We need the top surface of a laptop cooling pad. It must let at least 40% of its field breathe, stop fingers, and weigh no more than 250 g.

Datum: the ledge it stands on, z = 0, origin at the plan's centre. The rim round it opens 356 x 246 mm, corners about R14, with the rear edge bulging a further 3 mm. The ledge is flat back from y = -97.5 and curves down in front of that on R55. Ribs and five fan rings of 83 mm bore support the field at z = 3.0; rotor hubs turn 3 mm below that. The rib that runs under the badge is cut down there to z = 2.0.

For holding it down, the ledge has eight slots against the rim, 12 x 1.5 mm, at x = ±90 front and rear and y = -55 and 75 on both sides. The ledge is 1.3 mm thick there, with 5 mm of room inward underneath.

A badge, 44 x 16 x 0.8 mm, corners R2.5, must lie flush at (132, 88). Loads: a 50 N laptop, or a 100 N hand. Indoor use; 100,000 a year.

Steel at 0.5 mm settles the mass: 355 x 248 mm, with the turned edge and tabs about 90,700 mm² of sheet, 45% of it holes, comes to about 196 g. At 1 mm it would be 392 g, over the limit.

The sheet is DC01, perforated from coil, curved, pressed and painted. The holes are 2.8 mm hexagons on a 4 mm honeycomb, which leaves even webs of 1.2 mm, well over the sheet's thickness, and 49% open area.

The edge turns down on a 1.5 mm radius and stands on the ledge, which stiffens the border. I keep holes out of the bend so that it forms cleanly. Eight tabs, 10 mm wide, run on down through the slots and are folded 4 mm inward under the ledge, so no screw shows.

For the badge the press sinks a seat 0.8 mm deep with sides sloping at 20°, gentle enough to form without tearing. It and its sloping band are left plain too, which gives the adhesive a whole surface.

CAD program (build123d, mm):

```python
"""Mesh. The ledge it stands on is at z = LEDGE = 18.5 here, not at z = 0; x and y are the brief's."""

import math
from functools import cache
from build123d import *
from build123d import SkipClean

WIDTH = 360
DEPTH = 250
CORNER = 16
BAND = 5
TOP = 22
RIM_TOP = 21.5
WALL = 2
PLAY = 0.2
SOFFIT = RIM_TOP - BAND
LEDGE = SOFFIT + WALL
CURVE_Y, CURVE_R = -97.5, 55  # the front curves down from here
SWELL, SWELL_R = 3, 170  # bulge of the rear edge
BAY_W = 100
MESH_INSET, MESH_EDGE = 2.4, 1.5  # the turned edge has no holes
PITCH, HOLE = 4, 2.8
ROW = PITCH * math.sqrt(3) / 2
SHEET, TAB_W, TAB_FOLD, LONG_TABS, SIDE_TABS = 0.5, 10, 4, (-90, 90), (-55, 75)
TAB_Z = SOFFIT + SHEET + PLAY
BADGE_L, BADGE_W, BADGE_R, BADGE_T, BADGE_AT = 44, 16, 2.5, 0.8, (132, 88)
SEAT_SLOPE, SEAT_BAND = 20, 2.7  # the badge lies flush in a sunk seat, whose sloping band has no holes
TABS = [*(Rot(Z=turn) * Pos(x, MESH_INSET - DEPTH / 2) for turn in (0, 180) for x in LONG_TABS),
        *(Pos(s * (WIDTH / 2 - MESH_INSET), y) * Rot(Z=90 * s) for s in (-1, 1) for y in SIDE_TABS)]


@cache
def outline(inset):
    """The pad in plan, so far inside the rim."""
    with BuildSketch() as plan:
        with Locations((0, DEPTH / 2 + SWELL - SWELL_R)):
            Circle(SWELL_R - inset)
        split(bisect_by=Plane.XZ, keep=Keep.BOTTOM)
        RectangleRounded(WIDTH - 2 * inset, DEPTH - 2 * inset, CORNER - inset)
        fillet([v for v in plan.vertices() if 1 < abs(v.X) < BAY_W / 2], SWELL_R + inset)
    return plan.sketch


@cache
def under(level, radius=CURVE_R):
    """All below a surface that is flat at this level and curves down at the front."""
    with BuildPart() as below:
        with BuildSketch(Plane.YZ):
            with Locations((CURVE_Y - radius, level)):
                Rectangle(2 * DEPTH, 2 * radius, align=(Align.MIN, Align.MAX))
            fillet(vertices().group_by(Axis.Y)[-1].sort_by(Axis.X)[0], radius)
        extrude(amount=WIDTH, both=True)
    return below.part


def cap(inset, level, radius, edge, taper=0):
    """The outline up to the curved top, with its edge rounded."""
    with BuildPart() as body:
        extrude(outline(inset), amount=TOP + 1, taper=taper)
        add(under(level, radius), mode=Mode.INTERSECT)
        fillet([e for e in body.edges() if e.bounding_box().min.Z > 1 and abs(e.center().Y - CURVE_Y) > 0.01], edge)
    return body.part


def badge_seat(depth):
    """The hollow for the badge, so far under the mesh's face."""
    grow = PLAY + depth * math.tan(math.radians(SEAT_SLOPE / 2))
    with BuildPart() as seat:
        with BuildSketch(Plane.XY.offset(TOP - BADGE_T - depth)), Locations(BADGE_AT):
            RectangleRounded(BADGE_L + 2 * grow, BADGE_W + 2 * grow, BADGE_R + grow)
        extrude(amount=2 * BADGE_T, taper=SEAT_SLOPE - 90)
    return seat.part


def mesh_runs():
    """Each unbroken run of holes: its row, counted from the start of the front curve, and the x of its holes."""
    radius, flat = CURVE_R - SHEET / 2, CORNER - MESH_INSET - MESH_EDGE
    runs, reach = [], DEPTH / 2 - CORNER + flat
    for k in range(-int(radius * math.asin((reach + CURVE_Y) / radius) / ROW), int((reach + SWELL - CURVE_Y) / ROW)):
        far = CURVE_Y + (radius * math.sin(k * ROW / radius) if k < 0 else (k + 1) * ROW)
        if far > reach:  # in the swell
            half = math.sqrt((SWELL_R - CORNER + flat) ** 2 - (far - DEPTH / 2 - SWELL + SWELL_R) ** 2)
        else:
            half = WIDTH / 2 - CORNER + math.sqrt(flat ** 2 - max(abs(far) - DEPTH / 2 + CORNER, 0) ** 2)
        count = int(2 * half / PITCH)
        count -= (count + k) % 2
        row = [(i - (count - 1) / 2) * PITCH for i in range(count)]
        if abs(far - ROW / 2 - BADGE_AT[1]) < (BADGE_W + ROW) / 2 + SEAT_BAND:
            runs += [(k, [x for x in row if s * (x - BADGE_AT[0]) > (BADGE_L + PITCH) / 2 + SEAT_BAND]) for s in (-1, 1)]
        else:
            runs.append((k, row))
    return [(k, run) for k, run in runs if run]


@cache
def mesh_strip(count, curved, perforated):
    """The sheet that one run takes up; without its holes it is drawn thicker, to cut its room."""
    with BuildPart() as strip:
        with BuildSketch(Plane.XZ), Locations((0, CURVE_R - SHEET / 2)):
            Rectangle(count * PITCH, SHEET if perforated else 2 * SHEET)
        if curved:
            angle = math.degrees(ROW / (CURVE_R - SHEET / 2))
            add(Rot(X=-angle / 2) * revolve(axis=Axis.X, revolution_arc=angle, mode=Mode.PRIVATE))
        else:
            extrude(amount=ROW / 2, dir=(0, 1, 0), both=True)
    if not perforated:
        return strip.solid()
    with BuildPart() as punch:
        with BuildSketch(Plane.XY.offset(CURVE_R - WALL)):
            RegularPolygon(HOLE / 2, 6, major_radius=False, rotation=30)
        extrude(amount=2 * WALL)
    with SkipClean():
        return strip.solid().cut(*(Pos((i - (count - 1) / 2) * PITCH) * punch.solid() for i in range(count))).solid()


def mesh_form(depth):
    """All that lies under the mesh's face, or so much deeper."""
    return cap(MESH_INSET + depth, TOP - depth, CURVE_R - depth, MESH_EDGE - depth) - badge_seat(depth)


def mesh_shell(folded=True):
    """The top without its holes: a turned edge that stands on the ledge, and tabs that fold under it."""
    with BuildPart() as tabs:
        with BuildSketch(), Locations(TABS):
            Rectangle(TAB_W, SHEET, align=(Align.CENTER, Align.MIN))
        extrude(amount=LEDGE)
        if folded:
            with BuildSketch(), Locations(TABS):
                Rectangle(TAB_W, TAB_FOLD, align=(Align.CENTER, Align.MIN))
            add(extrude(amount=LEDGE, mode=Mode.PRIVATE) & under(TAB_Z))
        add(under(TAB_Z - (SHEET if folded else TAB_FOLD)), mode=Mode.SUBTRACT)
        add(under(LEDGE + 1), mode=Mode.INTERSECT)
    with BuildPart() as shell:
        add(mesh_form(0))
        add(mesh_form(SHEET), mode=Mode.SUBTRACT)
        add(under(LEDGE), mode=Mode.SUBTRACT)
        split(bisect_by=Plane.XY.offset(shell.part.bounding_box().min.Z + SHEET / 2))  # the front edge is trimmed square
        add(tabs.part)
    return shell.part


def make_mesh(folded=True):
    rooms, strips = [], []
    for k, run in mesh_runs():
        along = (k + 0.5) * ROW
        row = Rot(X=-math.degrees(along / (CURVE_R - SHEET / 2))) if k < 0 else Pos(Y=along)
        place = Pos((run[0] + run[-1]) / 2, CURVE_Y, TOP - CURVE_R) * row
        rooms.append(place * mesh_strip(len(run), k < 0, False))
        strips.append(place * mesh_strip(len(run), k < 0, True))
    with BuildPart() as border:
        add(mesh_shell(folded))
        add(rooms, mode=Mode.SUBTRACT)
    with SkipClean():  # each strip keeps its own faces
        return Solid.fuse(*border.solids(), *strips, glue=True)


result = make_mesh()
```
